- Format: standard 92 mm fan, 92 x 92 x 38 mm, M4 clearance holes on an 82.5 mm square, flanges to bolt or clip through.
- Datum: inlet face on the axis; z toward the outlet.
- Rotor: blades to radius 43.75, z 3 to 24; hub radius up to 25.2, ending at z 26; 9,000 rpm, clockwise seen from the outlet. The frame must straighten its swirl and hold its bearings central.
- Bearing tube: 12 mm outside, ending at z 35.5; free for frame support from z 30.5. Thrust 3 N.
- A shaft clip, fitted from the outlet with a tool, needs 24 mm across above z 35.5.
- A label, 44 mm across, is then stuck flat on the outlet face at z 38, over the clip's room.
- Circuit board: 44 mm across, z 28.8 to 30, pins to z 31.
- Four 1.5 mm leads leave it at 213° and go down the outside at x -33.7, y -42.5, clear of the blades.
- -10 to 70 °C, V-0; 100,000 a year.

The rotor needs a stiff, steady bore, so the frame is PBT with 30% glass, V-0, moulded round the bearing tube. Nothing then has to be aligned later.

The bore is 89 mm at its waist and opens slightly toward the inlet, which gives a tip gap of 0.8 to 1.0 mm and draft for the tool. Nine cambered vanes, 1.3 mm thick at the outlet edge, straighten the swirl and carry the motor base. They do not overlap along the axis, so the halves part along them; slides form the outside under the 4 mm flanges.

The base is a 2 mm plate with a boss that grips the tube over 5 mm, and a 24 mm well for the clip. Three gates end in dimples 0.5 mm deep, below the surface.

The leads lie on a strut that keeps them off the blades, under a clip and a hook. They enter the flange's groove one by one through a 1.3 mm slit, and the 6 mm groove pinches all four.

The model, in CadQuery:

```python
"""Fan frame."""

from math import cos, radians, sin, tan
import cadquery as cq

DRAFT, SHUT_OFF = 0.6, 3
FAN, FAN_H, FAN_CORNER, HOLE_PITCH, HOLE_D, FLANGE = 92, 38, 4, 82.5, 4.4, 4
BORE_R, SHROUD_R, OUTLET_R = 44.5, 46.75, 50.5
INLET_R = 48
RIB_Z, RIB_END = (9.5, 16.5), 29.5
BASE_R = 25.2
BASE_T = 2
BASE_RIM = 1.8
GATE_R, GATE_D, DIMPLE_D, DIMPLE = 15.5, 2, 4.5, 0.5
VANES, VANE_AT, VANE_TOP, VANE_FOOT, VANE_T = 9, 23.5, 37.7, 27.8, 1.3
VANE_ROWS = [(22.5, -5, 6), (30, 10, 6.5), (36, 20, 7), (44.5, 30, 7.5), (52, 36, 8)]  # radius, sweep, lean
CLIP_AT, CLIP_ANGLE, CLIP_L, CLIP_W, HOOK_L = (-34.4, -18), 303, 6.5, 1.8, 1.3
LEAD_D, LEAD_Z, LEAD_ANGLE, GROOVE_X = 1.5, 34.5, 213, -33.7
LEAD_GAP, GROOVE_Y, SLIT, REST_T = 6, (-43.2, -29.5), 1.3, 1.5
LEAD_RUN = [(-20.4, -13.2, LEAD_ANGLE, 5, 5), (-25, -17.8, 230, 3.1, 3.1), (-30.2, -25.2, 241, 3.1, 4.3), (-32.9, -31.5, 254, 3.1, 3.1), (GROOVE_X, -38, 270, 3.1, 3.1)]
TUBE_D = 12
TUBE_Z = (10.8, 35.5)
BOSS_Z = 30.5
CLIP_ROOM = 24


def rect(u0, u1, v0, v1):
    return [(u0, v0), (u1, v0), (u1, v1), (u0, v1)]


def polar(radius, angle, z=0):
    return cq.Vector(radius * cos(radians(angle)), radius * sin(radians(angle)), z)


def pad(u0, u1, v0, v1, start, end, draft=0):
    """A rectangular block from height start to end, drawing in by the draft."""
    d = abs(end - start) * tan(radians(draft))
    return (
        cq.Workplane("XY", origin=(0, 0, start))
        .polyline(rect(u0, u1, v0, v1)).close()
        .workplane(offset=end - start)
        .polyline(rect(u0 + d, u1 - d, v0 + d, v1 - d)).close()
        .loft(ruled=True)
    )


def turned(profile):
    """Sketch a profile of (radius, z) and revolve it."""
    return cq.Workplane("XZ").polyline(profile).close().revolve(360, (0, 0, 0), (0, 1, 0))


def frame_blank():
    """The frame's outside: shroud, flanges and ribbed corners."""
    far = 66
    block = cq.Workplane("XY").box(FAN, FAN, FAN_H, centered=(True, True, False))
    ribs = block.edges("|Z").chamfer(FAN / 2 - RIB_END)
    lower, upper = [
        turned([(BORE_R, z - 0.9), (56, z - 0.6), (56, z + 0.6), (BORE_R, z + 0.9)]).intersect(ribs)
        for z in RIB_Z
    ]
    spokes = cq.Workplane("XY").polarArray(BORE_R + 5, 45, 360, 4).rect(9, 1.6).extrude(FAN_H)
    return (
        turned([(0, 0), (far, 0), (far, FLANGE - 0.15), (INLET_R, FLANGE + 0.2), (SHROUD_R, FLANGE + 2), (SHROUD_R, VANE_FOOT - 1),
                (OUTLET_R + 1, FAN_H - FLANGE - 0.15), (far, FAN_H - FLANGE + 0.15), (far, FAN_H), (0, FAN_H)])
        .intersect(block.edges("|Z").fillet(FAN_CORNER))
        .union(spokes)
        .union(lower)
        .union(upper)
    )


def vane(under=False):
    """The cambered outlet vanes, or the room under them."""
    t, top, foot = VANE_T / 2, VANE_TOP, VANE_FOOT
    mid = (top + foot) / 2
    sections = []
    for radius, sweep, lean in VANE_ROWS:
        section = cq.Workplane(cq.Plane(polar(radius, sweep), polar(1, sweep + 90), polar(1, sweep)))
        if under:
            section = (
                section.moveTo(0, top - 0.1)
                .bezier([(0.1 * lean, mid), (lean + t, foot)], includeCurrent=True)
                .lineTo(lean + t, foot - 1)
                .lineTo(-t - 0.8, foot - 1)
                .lineTo(-t - 0.1, top - 0.4)
                .close()
            )
        else:
            section = (
                section.moveTo(t, top)
                .bezier([(0.1 * lean + t + 0.2, mid), (lean + 2 * t, foot + 0.3)], includeCurrent=True)
                .lineTo(lean + 2 * t, foot - 0.3)
                .lineTo(lean - 0.4, foot - 0.3)
                .bezier([(0.1 * lean - t - 0.1, mid), (-t, top)], includeCurrent=True)
                .close()
            )
        sections.append(section.val())
    blade = cq.Solid.makeLoft(sections)
    blades = [blade.rotate(cq.Vector(0, 0, 0), cq.Vector(0, 0, 1), VANE_AT + k * 360 / VANES) for k in range(VANES)]
    return cq.Workplane(obj=cq.Compound.makeCompound(blades))


def lead_rest(under=False):
    """The strut on which the leads lie, and which keeps them off the blades, or the room under it"""
    top = LEAD_Z - LEAD_D / 2
    sections = []
    for z, more in ((top - REST_T, 0), (VANE_FOOT - 1, 0.3) if under else (top, 0)):
        right = [cq.Vector(x, y, 0) + polar(width + more, heading - 90) for x, y, heading, width, _ in LEAD_RUN]
        left = [cq.Vector(x, y, 0) + polar(width + more, heading + 90) for x, y, heading, _, width in LEAD_RUN]
        section = (
            cq.Workplane("XY", origin=(0, 0, z))
            .spline(right)
            .lineTo(left[-1].x, left[-1].y)
            .spline(left[-2::-1], includeCurrent=True)
            .close()
        )
        sections.append(section.val())
    return cq.Workplane(obj=cq.Solid.makeLoft(sections, True))


def lead_clips(under=False):
    """A clip on the vane and a hook on the strut hold the leads down from either side; or the windows under them."""
    x, y, heading, _, edge = LEAD_RUN[2]
    top, half, post = LEAD_Z + LEAD_D / 2, CLIP_W / 2, edge - LEAD_GAP / 2 - 0.2
    if under:
        clip = pad(1, CLIP_L, -half, half, top, VANE_FOOT - 1, -SHUT_OFF)
        hook = pad(post, post + HOOK_L, -half, half, top, VANE_FOOT - 1, -SHUT_OFF)
    else:
        clip = pad(0, CLIP_L, -half, half, top, VANE_TOP - 0.1, SHUT_OFF)
        hook = pad(0.2, post, -half, half, top - LEAD_D - 0.5, top).union(
            pad(0.2, post + HOOK_L, -half, half, top, top + 1.1, SHUT_OFF)
        )
    clip = clip.rotate((0, 0, 0), (0, 0, 1), CLIP_ANGLE).translate((*CLIP_AT, 0))
    hook = hook.rotate((0, 0, 0), (0, 0, 1), heading - 90).translate(cq.Vector(x, y, 0) + polar(edge, heading + 90))
    return clip.union(hook)


def lead_notch():
    """The leads' way out of the motor base."""
    notch = pad(BASE_R - 3, BASE_R + 0.4, -LEAD_GAP / 2, LEAD_GAP / 2, FAN_H - BASE_T, VANE_FOOT - 1, -SHUT_OFF)
    return notch.rotate((0, 0, 0), (0, 0, 1), LEAD_ANGLE)


def lead_groove():
    """The leads are pulled in one by one through a slit in the outlet flange; the groove pinches them, and a bar turns them down"""
    left, right, (bar, end) = GROOVE_X - LEAD_GAP / 2, GROOVE_X + LEAD_GAP / 2, GROOVE_Y
    bottom = LEAD_Z - LEAD_D / 2
    slit = pad(left, left + SLIT, -FAN / 2 - 1, bar + 1, FAN_H, bottom, 1)
    return pad(left, right, bar, end, FAN_H, bottom, 1).union(slit)


GATES = [polar(GATE_R, angle, FAN_H - DIMPLE) for angle in (90, 210, 330)]

foot, half, rim = VANE_FOOT, FAN / 2 - 1, BASE_R - BASE_RIM
passage = turned([(BASE_R + 0.15, foot - 2), (BORE_R, foot - 2), (BORE_R, foot), (BORE_R - 0.1, FAN_H), (BASE_R + 0.3, FAN_H)])
# beneath each vane, both walls keep the inlet side's draft
steps = vane(under=True).union(lead_rest(under=True)).cut(passage)
outlet = (
    turned([(BASE_R, foot), (BORE_R + 0.2, foot), (OUTLET_R, FAN_H), (BASE_R - 0.12, FAN_H)])
    .intersect(pad(-half, half, -half, half, FAN_H, foot, 1))
    .cut(steps)
)
inlet = (
    turned([(0, 0), (INLET_R, 0), (BORE_R + 0.25, 3), (BORE_R, foot), (BASE_R + 0.15, foot), (BASE_R + 0.15, foot - 0.6), (0, foot - 0.6)])
    .intersect(pad(-half, half, -half, half, 0, foot, DRAFT))
)
air = inlet.union(outlet).cut(vane().union(lead_rest()))

part = frame_blank().cut(air).cut(lead_rest(under=True).intersect(passage))

# Motor base, its boss for the bearing tube, and room to fit the shaft's clip
part = (
    part.cut(turned([(0, foot - 1), (rim, foot - 1), (rim - 0.15, FAN_H - BASE_T), (CLIP_ROOM / 2 + 2.2, FAN_H - BASE_T),
                     (CLIP_ROOM / 2 + 1, TUBE_Z[1] - BASE_T), (9, TUBE_Z[1] - BASE_T), (8, BOSS_Z), (0, BOSS_Z)]))
    .cut(turned(rect(0, TUBE_D / 2, BOSS_Z, FAN_H)))
    .cut(turned(rect(0, CLIP_ROOM / 2, TUBE_Z[1], FAN_H)))
)

# Dimples keep the gates' stubs, drawn at their highest, below the label
dimple = turned([(0, 0), (DIMPLE_D / 2 - DIMPLE, 0), (DIMPLE_D / 2, DIMPLE), (0, DIMPLE)])
stub = turned([(0, 0), (GATE_D / 2, 0), (GATE_D / 2 - 0.02, DIMPLE - 0.05), (0, DIMPLE - 0.05)])
for gate in GATES:
    part = part.cut(dimple.translate(gate)).union(stub.translate(gate))

# The leads leave the base, run along their strut under the clips, and drop through a groove in the flange
part = part.cut(lead_notch()).cut(lead_groove()).cut(lead_clips(under=True)).union(lead_clips())

holes = cq.Workplane("XY").rarray(HOLE_PITCH, HOLE_PITCH, 2, 2).circle(HOLE_D / 2).extrude(FAN_H)
result = part.cut(holes)
```
